This flange joins a bellows to the back of a vacuum pump's orbiting scroll. Distances run rearward from that back, 190 mm across.

- A round boss on the scroll, 101.8 mm across, enters the flange and centres it.
- Six M4 screws come through from the scroll's front, every 60° from 30° at radius 88 mm, and reach 4.5 mm past its back. Nobody can then reach behind the flange.
- A 4 mm dowel stands at 240° on the same radius. With one at 90° on the bellows' far end it sets the scroll's angle; scroll walls run 0.15 mm apart.
- An O-ring lies in the scroll's back, in a groove from 153 to 161 mm across.
- Stainless bellows: cuff bore 104 mm, wall 0.75 mm, starting at 7 mm.
- Air at 1 bar inside, vacuum outside.
- It orbits by 4 mm in a 208 mm room.
- 4,000 a year.

With no access from behind, the flange itself has to hold the thread. It is 4 mm thick, which gives the M4 screws one diameter of thread in steel.

Air reaches the joint as far as the O-ring, which it can press out to the groove's 161 mm wall, and pushes the flange off the scroll with at most π/4 × (161² − 104²) × 0.1 = 1,190 N, or 198 N a screw.

The material is 304, which welds to the stainless bellows. The blank is laser-cut from plate; then the seal face and a lip 6 mm long are turned. At 0.9 mm the lip is nearly as thin as the bellows' wall, so the two melt evenly. The 102 mm bore leaves 0.1 mm round the scroll's boss.

Screw and dowel holes are drilled after welding, in a jig located on the dowel hole at the bellows' other end. Any twist from welding then stays out of the scroll's angle.

The part in FreeCAD (millimetres):

```python
"""Front flange. z = 4 bears on the scroll's back, and z runs forward; the lip points rearward."""

from math import cos, radians, sin

import FreeCAD as App
import Part
from FreeCAD import Vector

PLATE_D = 190
RIM_R, RIM_ANGLES, RIM_DOWEL = 88, range(30, 360, 60), 240
FRONT_FLANGE_T = 4
LIP_D = 103.8
LIP_BORE = 102
LIP_L = 6


def polar(r, angle):
    return r * cos(radians(angle)), r * sin(radians(angle))


def rod(d, z0, z1, at=(0, 0)):
    return Part.makeCylinder(d / 2, z1 - z0, Vector(*at, z0))


plate = rod(PLATE_D, 0, FRONT_FLANGE_T)
lip = rod(LIP_D, -LIP_L, 0)
bore = rod(LIP_BORE, -LIP_L, FRONT_FLANGE_T)
holes = [rod(4, 0, FRONT_FLANGE_T, polar(RIM_R, a)) for a in RIM_ANGLES]
holes.append(rod(4.03, 0, FRONT_FLANGE_T, polar(RIM_R, RIM_DOWEL)))

result = plate.fuse(lip).cut([bore] + holes).removeSplitter()
Part.show(result)
```
